- Carries a wire feeder on the elbow of a welding robot.
- Datum: middle of the screw pattern on the elbow's vertical pad; x forward, y out from the pad, z up.
- Pad: four M8 threads at x ±21, z ±14.
- Feeder: four feet with M6 threads from below, at x -39 and 67, y 25 and 49; their undersides lie at z 41.
- Feeder mass 4.2 kg, its centre about 127 mm above the datum. With the arm's acceleration, allow 125 N in any direction. A cable clipped to its rear, 73 mm behind and 73 mm above the datum, may be pulled with 200 N.
- Spatter and dust; the feeder's feet insulate it.
- Fitters remove the feeder with hand tools.
- Yearly need: 1,500.

A vertical pad and a level set of feet ask for an angle. One laser-cut blank of 4 mm S355 with a single bend gives it, powder coated against rust.

The web is weakest at the upper pair of M8 holes. A sideways 125 N acts 113 mm above them: 14 N m on about 69 mm of net width, which is 77 MPa. A 200 N cable pull acts only 59 mm above them and bends the web less. S355 has ample reserve.

The bend is 93 mm long with an 8 mm inside radius, twice the thickness. The shelf is 137 mm long, because the front feet stand ahead of the pad. It runs 44 mm past the web, and a 4 mm step there keeps the free part out of the bend. The holes are plain, 9 mm for M8 and 6.6 mm for M6, since pad and feet have the threads. Two further 5 mm holes lie in the web.

CAD program (CadQuery, mm):

```python
"""Feeder bracket. The brief's datum lies at x -99, y -11, z 102 here; the axes point the same way."""

import cadquery as cq

CLEAR = {3: 3.4, 4: 4.5, 5: 5.5, 6: 6.6, 8: 9, 10: 11, 12: 13.5, 16: 18}
PANEL_T = 4
BRACKET_T = 6
BEND_R = {PANEL_T: 8, BRACKET_T: 14}
FEEDER_PAD_Y = -11
FEEDER_PAD_HOLES = [(x, z) for x in (-78, -120) for z in (88, 116)]
SHELF_Z = 143
FEEDER_FEET = [(x, y) for x in (-138, -32) for y in (14, 38)]

y, z = FEEDER_PAD_Y + PANEL_T + BEND_R[PANEL_T], SHELF_Z - PANEL_T - BEND_R[PANEL_T]
pad_plane = cq.Workplane("XZ", origin=(0, FEEDER_PAD_Y + PANEL_T, 0))
shelf_plane = cq.Workplane("XY", origin=(0, 0, SHELF_Z - PANEL_T))

pad = (
    pad_plane
    .polyline([(-62, z), (-155, z), (-155, z - 12), (-136, 106), (-134, 75), (-64, 75)])
    .close()
    .extrude(PANEL_T)
    .edges("|Y").edges("<Z").fillet(5)
    .edges(cq.selectors.NearestToPointSelector((-136, FEEDER_PAD_Y + PANEL_T / 2, 106))).fillet(6)
    .edges(cq.selectors.NearestToPointSelector((-155, FEEDER_PAD_Y + PANEL_T / 2, z - 12))).fillet(4)
)

# A quarter bend of sheet from the pad up to the shelf
bend = (
    cq.Workplane("XY", origin=(0, 0, z))
    .moveTo(-155, FEEDER_PAD_Y)
    .rect(93, PANEL_T, centered=False)
    .revolve(90, (0, y, 0), (-1, y, 0))
)

shelf = (
    shelf_plane
    .polyline([(-155, y), (-62, y), (-62, y + 4), (-18, y + 4), (-18, 48), (-155, 48)])
    .close()
    .extrude(PANEL_T)
    .edges("|Z and (>X or >Y)").fillet(4)
)

bracket = (
    pad.union(bend)
    .union(shelf)
    .cut(pad_plane.pushPoints(FEEDER_PAD_HOLES).circle(CLEAR[8] / 2).extrude(PANEL_T))
    .cut(pad_plane.pushPoints([(x, 100) for x in (-108, -70)]).circle(5 / 2).extrude(PANEL_T))
    .cut(shelf_plane.pushPoints(FEEDER_FEET).circle(CLEAR[6] / 2).extrude(PANEL_T))
)

result = bracket
```
